Bolted to a gripper's arm, this part strikes a shock absorber as the arm ends its 49.3 degree opening swing. With the arm shut, and counting outward and upward from its shaft, the 15 thick arm has a straight outer edge at 80 out, up to 25 below the shaft; above that its back is round, radius 68 about a point 12 out and 25 below, and M6 threads enter the edge at 8 and 29 below. The absorber lies level, 92 above the shaft, with a steel cap 14 across whose face must be pushed from 17 to 9 out, as squarely as possible. If it is set too hard it pushes back with 1,900 N, 600 times an hour; 80 a year.

To meet the cap squarely, the striking flank must stand upright in the middle of the last 5 degrees. I set it 43 degrees above level with the arm shut, 13 mm off the line through the shaft. It then passes from 87.5 to 92.3 degrees while it pushes the cap 8 mm. The tip reaches 112 from the shaft, past the cap's upper edge.

A strap down the arm's edge takes both screws, and a tail lies over the round back. The 1,900 N passes about 35 mm from the upper screw, so the strap carries 67 N m there. It is 12 thick at that point, less a 6.6 hole: 208 mm³, or 320 MPa. Aluminium would crack under that many strokes, and the steel cap would dent it. 42CrMo4, bought quenched and tempered, takes both. The horn is milled from the hardened block, so nothing warps afterwards.

The part in build123d (millimetres):

```python
"""Horn."""

import math
from build123d import *

CLEAR = {3: 3.4, 4: 4.5, 5: 5.5, 6: 6.6, 8: 9, 10: 11, 12: 13.5}  # clearance holes, ISO 273 medium


def polar(radius, degrees):
    return radius * math.cos(math.radians(degrees)), radius * math.sin(math.radians(degrees))


ARM_T = 15
ARM_HUB = 43
ARM_OUT = 80
ARM_BACK_R = 68
ARM_BACK = (ARM_OUT - ARM_BACK_R, ARM_HUB - ARM_BACK_R)  # centre of the rounded back
HORN_ANGLE, HORN_TIP, HORN_FLANKS, HORN_STRAP, HORN_LOW, HORN_TAIL, HORN_FILLET = 43, 112, (13, 49), 10, 40, 42, 12
HORN_SCREWS = (-8, -29)


def aim(at, way):
    """A place whose z axis points the given way."""
    return Plane(origin=at, z_dir=way).location


def corners(sketch, *spots):
    return [sketch.vertices().sort_by_distance((*spot, 0))[0] for spot in spots]


def horn_outline():
    def spot(along, aside):
        (x, y), (u, v) = polar(along, HORN_ANGLE), polar(aside, HORN_ANGLE - 90)
        return x + u, y + v

    slope, strap = math.tan(math.radians(HORN_ANGLE)), ARM_OUT + HORN_STRAP
    inner, outer = (spot(HORN_TIP, flank) for flank in HORN_FLANKS)
    back = ARM_BACK[1] + math.sqrt(ARM_BACK_R**2 - (HORN_TAIL - ARM_BACK[0]) ** 2)
    neck, shoulder = (inner[0] - (inner[1] - back - 3) / slope, back + 3), (strap, outer[1] - (outer[0] - strap) * slope)
    with BuildSketch() as outline:
        with BuildLine():
            Polyline((ARM_OUT, ARM_BACK[1]), (ARM_OUT, -HORN_LOW), (strap, -HORN_LOW), shoulder, outer, inner, neck, (HORN_TAIL, neck[1]), (HORN_TAIL, back))
            RadiusArc((HORN_TAIL, back), (ARM_OUT, ARM_BACK[1]), ARM_BACK_R)
        make_face()
        fillet(corners(outline, neck, shoulder), HORN_FILLET)
        fillet(corners(outline, inner, outer), 3)
    return outline.sketch


with BuildPart() as horn:
    extrude(horn_outline(), amount=ARM_T / 2, both=True)
    with Locations(*[aim((ARM_OUT + HORN_STRAP, y, 0), (1, 0, 0)) for y in HORN_SCREWS]):
        Hole(CLEAR[6] / 2, 2 * HORN_STRAP)

result = horn.part
```
